- Needed: 100 a year, for a river survey float used in fresh water and sun.
- It joins an instrument clamp to a soft plastic deck and spreads the load.
- Datum: the instrument's axis, x aft.
- Deck: flat aft of x −100, with a round recess 150 mm across and 2.5 deep about the axis. Four M5 threads at x ±72, y ±108, with a little scatter.
- Clamp, on top: two M4 screws from above at x 31, y ±29, with their nuts below the plate. One M4 screw from below at x −31, y −29.
- A 51 mm instrument tube passes through the middle.
- Load: 50 N sideways, 216 mm above the deck, besides 1.5 kg of payload.

The push makes 50 × 0.216 = 11 N m, about 50 N of lift along one side's screws, so stiffness and corrosion decide rather than strength. I take 3 mm aluminium 5052-H32, laser cut and powder coated. It also gives clinch nuts enough metal to hold in.

The plate is 190 × 256 mm. It bears on the deck all round the 150 mm recess, and its front edge at x −95 stays on the flat. Corners of R20 leave nothing sharp for ropes or hands.

The deck screws get 6 mm holes, which take up the scatter. The clamp's two rear screws go into M4 clinch nuts in 5.4 mm holes, hidden in the recess. The third hole is countersunk from below, so that its head lies flush. The middle bore is 54 mm, 1.5 mm clear of the tube all round.

The model, in CadQuery:

```python
"""Deck plate."""

import cadquery as cq

PLATE_L, PLATE_W, PLATE_T, PLATE_R = 190, 256, 3, 20
SCREWS_L, SCREWS_W = 144, 216
PLATE_HOLE = 6
M4_CLEAR = 4.5
M4_SINK = 9
PLATE_BORE, CLINCH_HOLE = 54, 5.4
FOOT_X = 31
FOOT_Y = 29
HANDS = (-1, 1)
FOOT_POINTS = [(FOOT_X, hand * FOOT_Y) for hand in HANDS]
JAW_POINT = (-FOOT_X, -FOOT_Y, 0)  # a third screw holds the port jaw from below; the starboard jaw flexes

plate = (
    cq.Workplane("XY")
    .box(PLATE_L, PLATE_W, PLATE_T, centered=(True, True, False))
    .edges("|Z")
    .fillet(PLATE_R)
    .faces(">Z")
    .workplane(origin=(0, 0, 0))
    .hole(PLATE_BORE)
    .rarray(SCREWS_L, SCREWS_W, 2, 2)
    .hole(PLATE_HOLE)
    .pushPoints(FOOT_POINTS)
    .hole(CLINCH_HOLE)
    .faces("<Z")
    .workplane(origin=JAW_POINT)
    .cskHole(M4_CLEAR, M4_SINK, 90)
)

result = plate
```
